When a port of a wafer pod opener is set into its bay, it first comes to rest on one seat at the middle of its foot. This part is the upper half of that seat, fixed to the front of the port's aluminium housing.

- Its axis is level, square to the housing's front face, and 65 mm above the bay's foot.
- It rests in an upward-facing vee of 120°, whose sharp apex would lie 21.9 mm below that axis. The vee reaches 15 mm out from the housing.
- The port must be able to roll in the vee while two feet level it, without changing its height there.
- Load: half of a 76 kg opener and one 9 kg pod.
- Nothing may stand out past the vee's front.
- Clean indoor air, wiped with alcohol and water.
- Two go into each opener, so 300 a year.

A port that rolls in a vee without rising needs a round seat. The vee sets the diameter: 2 × 21.9 × sin 60° = 38 mm. The boss is 12 mm thick, so it stays 3 mm inside the vee's front.

It is turned from 303, which cuts freely and, once passivated, has no coating for the vee to rub off. Rim and spigot are turned in one chucking, so the rim runs true to the spigot that locates it.

The spigot is 11.96 mm across and 3 mm long, for a 12 mm hole in the housing. It takes the weight in shear, so the screw only has to clamp. The load is (38 + 9) × 9.81 = 461 N, on 78 mm² around the screw's hole: 6 MPa.

One M6 countersunk screw holds the boss. Its head lies in a dish 1 mm deep, below the front face. A 1.5 mm chamfer breaks the front edge.

CAD program (CadQuery, mm):

```python
"""Seat boss. Drawn upright: its axis is Z, z = 0 is the housing's front face, and Z points out of the housing."""

import cadquery as cq

BOSS_D = 38
BOSS_T = 12
BOSS_CHAMFER = 1.5
BOSS_DISH = (26, 24, 1)
BOSS_SPIGOT, BOSS_SPIGOT_L = 12, 3
CLEARANCE = {2: 2.4, 3: 3.4, 4: 4.5, 5: 5.5, 6: 6.6, 8: 9}
COUNTERSINK = 2.24  # ISO 10642: the head across, in diameters
BOSS_SCREW = 6

r, spigot, (mouth, floor, depth) = BOSS_D / 2, BOSS_SPIGOT / 2 - 0.02, BOSS_DISH

result = (
    cq.Workplane("XZ")
    .polyline([
        (0, -BOSS_SPIGOT_L),
        (spigot - 0.4, -BOSS_SPIGOT_L),
        (spigot, 0.4 - BOSS_SPIGOT_L),
        (spigot, 0),
        (r, 0),
        (r, BOSS_T - BOSS_CHAMFER),
        (r - BOSS_CHAMFER, BOSS_T),
        (mouth / 2, BOSS_T),
        (floor / 2, BOSS_T - depth),
        (0, BOSS_T - depth),
    ])
    .close()
    .revolve(360, (0, 0, 0), (0, 1, 0))
    .copyWorkplane(cq.Workplane("XY", origin=(0, 0, BOSS_T - depth)))
    .cskHole(CLEARANCE[BOSS_SCREW], COUNTERSINK * BOSS_SCREW, 90)
)
```
